The front foot of a cargo drone's landing leg has to act as its spring. It plugs into the leg's hollow knee, whose open end lies at y = -100 (y runs aft, z up from the ground). The knee is 32 mm wide and reaches from z = 42 to 98, with 4 mm bevels and a 1.2 mm wall, has a 0.5 mm chamfer round the inside of its mouth, and is free inside for 40 mm. At the other end a rubber pad, 14 mm across and 3 high, sits under the part at y = -279. A hard laden landing puts about 300 N upwards on that pad. Grass, grit and rain are normal. Make 40 a year.

A spring that is also the foot saves a damper and its pivots. I make it a hollow, tapering PA12 beam, printed in one piece and open at the knee end for the powder.

The taper follows the bending moment. With a 1 mm wall the section is 30 x 46 mm at y = -150, where 300 N x 129 mm gives 21 MPa. At y = -200 it is about 27 x 33 mm and still sees 21 MPa. Most of the length works alike, so it bends as a spring instead of hinging at one place.

A rib 8 mm deep stiffens the top wall, and over the last 40 mm it becomes a full web that stands above the pad. The spigot goes 30 mm into the knee with 0.15 mm of glue. Its wall is 2 mm at the root, runs on into the toe and fades out by 24 mm, with a 1 mm fillet at the shoulder, so that the joint has no sharp step.

The model, in FreeCAD:

```python
"""Toe."""

import FreeCAD as App
import Part
from FreeCAD import Vector
import math

BOND = 0.15  # glue line
LEG_WALL = 1.2
LEG_BEVEL = 4
KNEE = [(-100, 42, 98, 32), (0, 42, 98, 32)]
TOE = [(-150, 32, 76, 30), (-268, 3, 20, 24), (-290, 3, 9, 22)]
TOE_WALL = 1
CLAW_RIB = 8
CLAW_POST = 40
CLAW_ROOT, CLAW_LAP, CLAW_RAMP, CLAW_FILLET = 2, 3, 24, 1  # a spigot's root is twice its claw's wall, runs on into the claw and fades out there
LEG_WEB_T = 0.9
LEG_SPIGOT = 30


def ring(half):
    """A closed outline from its left half."""
    return [*half, *[(-x, y) for x, y in reversed(half)]]


def bevelled(width, low, high, bevel):
    """Corners of a section with four bevels."""
    bevel = min(bevel, (high - low) / 3)
    half = [(width / 2 - bevel, low), (width / 2, low + bevel), (width / 2, high - bevel), (width / 2 - bevel, high)]
    return ring(half)


def triples(items):
    """Every choice of three items."""
    count = len(items)
    for i in range(count):
        for j in range(i + 1, count):
            for k in range(j + 1, count):
                yield items[i], items[j], items[k]


def facets(points):
    """Outward normal and corners of each facet of the convex hull."""
    found = {}
    for a, b, c in triples(points):
        normal = (b - a).cross(c - a)
        if normal.Length < 1e-3:
            continue
        normal.normalize()
        level = normal.dot(a)
        heights = [normal.dot(p) - level for p in points]
        if max(heights) > 1e-5:
            if min(heights) < -1e-5:
                continue
            normal = normal * -1
        key = tuple(i for i, height in enumerate(heights) if abs(height) < 1e-5)
        if key not in found:
            found[key] = normal
    return [(normal, [points[i] for i in key]) for key, normal in found.items()]


def inner_corners(points, wall, limits=()):
    """Corners of the hull with each facet moved in by the wall, within further planes (normal, distance)."""
    planes = [(normal, normal.dot(corners[0]) - wall) for normal, corners in facets(points)] + list(limits)
    found = []
    for (n1, d1), (n2, d2), (n3, d3) in triples(planes):
        det = n1.dot(n2.cross(n3))
        if abs(det) < 1e-6:
            continue
        p = (n2.cross(n3) * d1 + n3.cross(n1) * d2 + n1.cross(n2) * d3) * (1 / det)
        if all(n.dot(p) < d + 1e-6 for n, d in planes) and all((p - q).Length > 1e-5 for q in found):
            found.append(p)
    return found


def faceted(points, wall=0):
    """The convex body through the points; with a wall, each facet lies that much further in."""
    if wall:
        points = inner_corners(points, wall)
    faces = []
    for normal, corners in facets(points):
        middle = Vector(0, 0, 0)
        for corner in corners:
            middle = middle + corner * (1 / len(corners))
        u = corners[0] - middle
        u.normalize()
        v = normal.cross(u)
        corners = sorted(corners, key=lambda p: math.atan2((p - middle).dot(v), (p - middle).dot(u)))
        faces.append(Part.Face(Part.makePolygon(corners + corners[:1])))
    return Part.makeSolid(Part.makeShell(faces))


def block(x=(-600, 600), y=(-600, 600), z=(-600, 600)):
    return Part.makeBox(x[1] - x[0], y[1] - y[0], z[1] - z[0], Vector(x[0], y[0], z[0]))


def upright_sections(rows):
    return [Vector(x, y, z) for y, low, high, width in rows for x, z in bevelled(width, low, high, LEG_BEVEL)]


def knee_section(inset, y):
    _, low, high, width = KNEE[0]
    return upright_sections([(y, low + inset, high - inset, width - 2 * inset)])


def knee_bore(inset, ends):
    return faceted([corner for y in ends for corner in knee_section(inset, y)])


knee = KNEE[0]
rows = TOE
wall = TOE_WALL

points, start, way = upright_sections([knee, *rows]), knee[0], math.copysign(1, knee[0] - rows[0][0])
inset, tip, lap = LEG_WALL + BOND, start + way * LEG_SPIGOT, start - way * CLAW_LAP
beyond = inner_corners(points, wall, [(Vector(0, way, 0), way * start - CLAW_RAMP)])
root, end = inset + wall * CLAW_ROOT, rows[-1][0]

body = faceted(points)
part = body.fuse(knee_bore(inset, (start, tip))).removeSplitter()
for room in (
    faceted(knee_section(root, lap) + beyond),
    knee_bore(root, (lap, start)),
    faceted(knee_section(root, start) + knee_section(inset + LEG_WEB_T, tip)),
):
    part = part.cut(room)
part = part.removeSplitter()

upright = [face for face in part.Faces if face.BoundBox.YLength < 0.01]
shoulder = min(upright, key=lambda face: abs(face.CenterOfMass.y - start))
part = part.makeFillet(CLAW_FILLET, min(shoulder.Wires, key=lambda wire: wire.BoundBox.DiagonalLength).Edges)

upright = [face for face in part.Faces if face.BoundBox.YLength < 0.01]
mouth = min(upright, key=lambda face: abs(face.CenterOfMass.y - tip))
part = part.makeChamfer(0.3, max(mouth.Wires, key=lambda wire: wire.BoundBox.DiagonalLength).Edges)

web = faceted(points, wall / 2).common(block((-LEG_WEB_T / 2, LEG_WEB_T / 2), sorted((lap, end))))
below = body.translated(Vector(0, 0, -CLAW_RIB)).common(block(y=sorted((start, end + way * CLAW_POST))))
part = part.fuse(web.cut(below)).removeSplitter()

result = part
Part.show(result)
```
